This shaft carries a gear, a worm and a pinion in a small plastic gear case, at 1,100 rpm. Measured from the rear end stop:

- front end stop at 67.8 mm;
- bearings at 1.6 to 2.8, 15.8 to 17 and 66.2 to 67.8 mm;
- gear at 3 to 8.4, worm at 17.4 to 29, pinion at 51.2 to 55.2 mm.

Gears and bearings are plastic and will be bored to suit you, but the worm's root is only 3.8 mm across. The gears are pushed on from the ends and must not slip.

At stall the shaft carries 5.2 N mm. The pinion then pushes sideways with 2 N, and the worm pushes the shaft against the rear stop with 8 N. The pinion's mesh has 0.06 mm of backlash. Indoor use, some damp. Quantity: 200,000 a year.

Stiffness sets the diameter. The pinion sits in a free span of 49.2 mm, 36.2 mm from one bearing and 13 mm from the other. With 2 N, a 2 mm steel shaft bends 2 x 36.2² x 13² / (3 x 205,000 x 0.785 x 49.2) = 0.02 mm. At 1.5 mm it would bend 0.06 mm, the whole backlash. A 2 mm bore still leaves 0.9 mm of plastic under the worm's threads.

Stress is low: at the pinion, 19 N mm of bending gives 24 MPa, and at the worm it stays below some 50 MPa. So soft C10C wire will do, cut and chamfered on a header, knurled under the gears so that they cannot slip, and nickel plated against rust.

The length is 67.6 mm, which leaves 0.2 mm of end play. The gears' 0.2 mm lead-in chamfers on the shaft's ends start them without shaving the bores. The worm goes on from the rear, then the gear; the pinion goes on from the front.

On a plain shaft only the squeeze of the bores, which fades as plastic creeps, would stand against the 5.2 N mm. So straight knurls of 20 ridges lie under the gear, the worm and the pinion, at 3.2 to 8, 17.6 to 22.8 and 51.4 to 54.8 mm from the shaft's rear end. The worm has to pass the gear's knurl, which would score its bore if both knurls were of one size. So the gear's and the pinion's knurls are rolled to 2.04 mm across and the worm's to 2.12 mm, measured over the nickel. Bore the gear and the pinion 1.95 mm and the worm 2.06 mm: the worm then clears the gear's knurl by 0.02 mm, and its own grips it by 0.06 mm.

CAD program (build123d, mm):

```python
"""Lay shaft, with its knurls. Its rear end lies at z = 0, and z runs forward."""

from build123d import *

PIN_D = 2.0
HIP_PIN_D = 4.0
DRIVE_WHEEL_W = 3.8
DRIVE_TRACK = 24.2
LAY_ENDS = (17.7, 85.3)  # rear and front end, as placed in the whole product; only the length between them counts here
GEAR_PIN_L = 21.4
HIP_PIN_END = 30.0
WHEEL_BOSS = 0.3
SHAFTS = {"Lay shaft": (PIN_D, LAY_ENDS[1] - LAY_ENDS[0]), "Turret shaft": (PIN_D, 18.4), "Drive axle": (PIN_D, DRIVE_TRACK + DRIVE_WHEEL_W + 2 * WHEEL_BOSS),
          "Gear pin": (PIN_D, GEAR_PIN_L), "Hip pin": (HIP_PIN_D, 2 * HIP_PIN_END), "Neck pin": (PIN_D, 43.0), "Tail pin": (PIN_D, 24.0)}
SHAFT_TIP = 0.2
KNURLS = [(3.2, 8.0, 2.04), (17.6, 22.8, 2.12), (51.4, 54.8, 2.04)]  # under the gear, the worm and the pinion: from, to, diameter over the ridges
KNURL_RIDGES = 20
name = "Lay shaft"

d, length = SHAFTS[name]
with BuildPart() as part:
    with BuildSketch():
        Circle(d / 2)
    extrude(amount=length)
    chamfer(part.edges().filter_by(GeomType.CIRCLE), SHAFT_TIP)
    for start, end, over_ridges in KNURLS:
        with BuildSketch(Plane.XY.offset(start)):
            with PolarLocations(over_ridges / 2 - 0.1, KNURL_RIDGES):
                RegularPolygon(0.1, 4)  # a square whose outer corner stands out as the ridge
        extrude(amount=end - start)

result = part.part
```
